Oil and coolant caught in our mist collector collect in a pan at the bottom of the cabinet and must run out by themselves. Please design that pan.

It closes the cabinet's inside, 480.6 mm wide and 454.6 deep, oil-tight and airtight. Take the middle of the foot as datum, with y toward the door. The floor's top is 29 mm up at the middle. Stand screws pass the walls below it, in holes that reach 14.5 mm up.

A vertical inlet collar, 251 mm outside, passes through the middle. Its rim is 67.6 mm up and must stand at least 30 mm above the floor all round. A 1 in NPT half coupling, 44 mm outside and 33.4 inside, hangs under the floor at x −180, y −190.

The unit hangs level. Suction above the floor reaches 1,800 Pa. We make 300 a year.

A level floor would hold oil, so this one falls 2 degrees to the back, 450 × tan 2° = 15.7 mm in all. More slope is hard to fit: the underside at the back is already down to 19.7 mm, 5 mm above the stand holes. The rim still stands 34 mm above the floor at the collar's front, the worst place.

The pan is 1.2 mm galvanised DX51D, laser cut, bent, welded in and powder coated. Its 20 mm rims stand up against the walls. Front and back rims are folded 88 and 92 degrees, so that they are upright once the floor is tilted.

The collar stands upright in a tilted sheet, where it measures 251 / cos 2° = 251.2 mm, so the hole is 251.5. The drain hole matches the coupling's 33.4 mm. Its rear edge is 18 mm ahead of the floor's lowest line, which leaves a film of 18 × tan 2° = 0.6 mm. I accept that.

The open coupling alone does not drain the pan while the fan runs: the suction draws air in through it and can hold up 1,800 / (870 × 9.81) = 0.21 m of oil. So I have asked the designer of the drain line for a trap that screws into the coupling, with its outlet open to the air 300 mm below the floor and its bend 150 mm deeper. While the fan runs, oil then stands 300 − 210 = 90 mm below the floor, and whatever the pan adds runs out. The trap must be filled with oil before the first start: the suction then pulls the outlet leg down by 210 / 2 = 105 mm, and 45 mm still seals the bend. The unit has to hang with half a metre free under its foot.

The model, in CadQuery:

```python
"""Drain pan. It lies inside the cabinet, above the stand holes, and slopes to the back.

It is drawn with its floor level and the origin at the middle of the floor's underside.
In the cabinet that point is 27.6 mm above the foot, and the front is tilted up 2 degrees.
"""

from math import cos, radians
import cadquery as cq

T = 1.2
NEAR, FAR = SIDES = (-1, 1)
WIDTH = 483
DEPTH = 457
IN_W = WIDTH - 2 * T
IN_D = DEPTH - 2 * T
PAN_SLOPE = 2
DECK_RIM = 20
COLLAR_D = 251
DRAIN_AT = (-180, -190)
NPT_1 = 33.4


def flange(edge, toward, length, height, t, angle, leg):
    """A flange that starts at the middle of a sheet's edge."""
    bend = (
        cq.Workplane("YZ")
        .moveTo(0, t / 2)
        .rect(length, t)
        .revolve(angle, (0, 2 * t, 0), (-1, 2 * t, 0))
    )
    wall = (
        cq.Workplane("XY")
        .box(height - 2 * t, leg, t, centered=(False, True, False))
        .rotate((0, 0, 2 * t), (0, -1, 2 * t), angle)
    )
    return bend.union(wall).rotate((0, 0, 0), (0, 0, 1), toward).translate((*edge, 0))


def tray(a, b, height, t, slope):
    """A pan of outside sizes a x b."""
    # welds shut the pan's corners; their beads are left off
    x, y = a - 4 * t, (b - 4 * t) / cos(radians(slope))
    pan = cq.Workplane("XY").box(x, y, t, centered=(True, True, False))
    for s in SIDES:
        pan = pan.union(flange((s * x / 2, 0), 90 - 90 * s, y, height, t, 90, y))
        pan = pan.union(flange((0, s * y / 2), 90 * s, x, height, t, 90 - s * slope, x + 2 * t - 0.4))
    return pan


holes = (
    cq.Workplane("XY")
    .circle(COLLAR_D / 2 + 0.25)
    .moveTo(*DRAIN_AT)
    .circle(NPT_1 / 2)
    .extrude(T)
)

result = tray(IN_W, IN_D, DECK_RIM, T, PAN_SLOPE).cut(holes)
```
